Pilots break these and change them in the field: the arm between a quadcopter's body and one motor. Datum: frame centre, x outwards along the arm, mm.

- Motor at x 107.5: four M3 screws on a 16 circle, at 45 degrees to the arm; an 8 shaft clip needs room.
- The body clamps it from above and below. An M3 screw at (34.6, 0) is removed for a change.
- A fixed sleeve, 4.2 across, hangs 4.5 down from the upper clamp face at (14.0, -1.7). The arm must slide outwards off it.
- A 2 mm key passes at (21.4, -2.6).
- Neighbouring arms meet it along lines through the centre at +38 and -52 degrees.
- Left and right corners are mirrored; one spare must fit all.
- Loads: 16 N up at the motor; 100 N up at x 126 in a hard landing.
- Wires lie along it.
- At most 16 g and 3 euros; 2,400 a year.

Thickness comes first: the sleeve hangs 4.5 mm down, so the arm is 5 mm. A fork 4.4 mm wide, open at the root, slides off the sleeve. Both faces are alike, so the arm can be turned over for the mirrored corners. The root is mitred to leave 0.1 mm between neighbours.

The arm tapers from the root to a waist, then widens round the motor. At the outer screw, 13.8 mm of width remains beside the hole, a section modulus of 57.5 mm³. Thrust gives 16 × 72.9 / 57.5 = 20 MPa. The hard landing gives 100 × 91.4 / 57.5 = 159 MPa.

Phenolic laminate, routed, suits 3 euros and weighs about 13 g, but it breaks in that landing: the target is missed. At 8 mm thick it would see 62 MPa but weigh 20 g. Carbon sheet would hold at 5 mm, at a higher price. Until that is settled, the arm isn't fit for flight.

The outer edges are chamfered 0.4 mm for the wires.

The model, in CadQuery:

```python
"""Arm."""

from math import cos, radians, sin
import cadquery as cq

ARM_T = 5
EDGE = 0.4
HOLE = 3.2
NUT_HOLE = 4.2
DIAGONAL = 215
ARM_ANGLE = 52  # from the centre line
MOTOR_R = DIAGONAL / 2
MOTOR_PCD = 16  # standard 16 x 16 M3 seat of 2207 and 2306 motors
STACK = 30.5  # standard flight stack, M3
SMALL_STACK = 20  # standard small flight stack, M3, fitted in place of the large one's posts; the sleeve nuts stand on it
OUTER_R = 34.6  # outer arm screw
ARM_COS, ARM_SIN = cos(radians(ARM_ANGLE)), sin(radians(ARM_ANGLE))
ARM_ROOT, ARM_ROOT_HALF = 5, 10
ARM_EDGE = [(ARM_ROOT, ARM_ROOT_HALF, 0), (84.5, 6, 45), (100.7, 11.4, 5), (107.7, 9.5, 8), (115, 11, 9), (123, 6.5, 18)]
ARM_TIP = (128.8, 0, 4)
MITRE_GAP = 0.1  # between neighbouring roots
FORK_W, FORK_LEAD = NUT_HOLE + 0.2, 0.6  # the fork that takes the sleeve nut, and the lead-in radius at its mouth
SHAFT_HOLE = 8.6  # clears the clip on the motor shaft
TIP_HOLE, TIP_HOLE_AT = 6, 118.7


def mirrored(half):
    """The corners of a shape that is symmetric about the x axis, from those of one side."""
    return [*half, *[(x, -y, r) for x, y, r in reversed(half) if y]]


def rounded(corners, thickness):
    """A polygonal plate with a radius of its own at each corner."""
    plate = cq.Workplane("XY").polyline([(x, y) for x, y, _ in corners]).close().extrude(thickness)
    for x, y, radius in corners:
        if radius:
            corner = cq.selectors.NearestToPointSelector((x, y, thickness / 2))
            plate = plate.edges("|Z").edges(corner).fillet(radius)
    return plate


def on_arm(x, y):
    """A point of the frame in the front left arm's own coordinates."""
    return x * ARM_COS + y * ARM_SIN, y * ARM_COS - x * ARM_SIN


FORK_AT = on_arm(SMALL_STACK / 2, SMALL_STACK / 2)
MOTOR_HOLES = [(MOTOR_R + MOTOR_PCD / 2 * cos(radians(a)), MOTOR_PCD / 2 * sin(radians(a))) for a in range(45, 360, 90)]
ARM_HOLES = [on_arm(STACK / 2, STACK / 2), (OUTER_R, 0), *MOTOR_HOLES]

# Mitred root: each arm keeps to its own quarter of the frame
quarter = (
    cq.Workplane("XY", origin=(*on_arm(MITRE_GAP / 2, MITRE_GAP / 2), 0))
    .transformed(rotate=(0, 0, -ARM_ANGLE))
    .rect(DIAGONAL, DIAGONAL, centered=False)
    .extrude(ARM_T)
)

# The fork slides onto the sleeve nut
fork = (
    cq.Workplane("XY")
    .center(0, FORK_AT[1])
    .slot2D(2 * FORK_AT[0] + FORK_W, FORK_W)
    .extrude(ARM_T)
)

holes = (
    cq.Workplane("XY")
    .pushPoints(ARM_HOLES)
    .circle(HOLE / 2)
    .moveTo(MOTOR_R, 0)
    .circle(SHAFT_HOLE / 2)
    .moveTo(TIP_HOLE_AT, 0)
    .circle(TIP_HOLE / 2)
    .extrude(ARM_T)
)

arm = rounded(mirrored([*ARM_EDGE, ARM_TIP]), ARM_T).intersect(quarter).cut(fork)
arm = arm.edges("|Z").edges("<X").fillet(FORK_LEAD)
arm = arm.faces("|Z").edges().chamfer(EDGE)

result = arm.cut(holes)
```
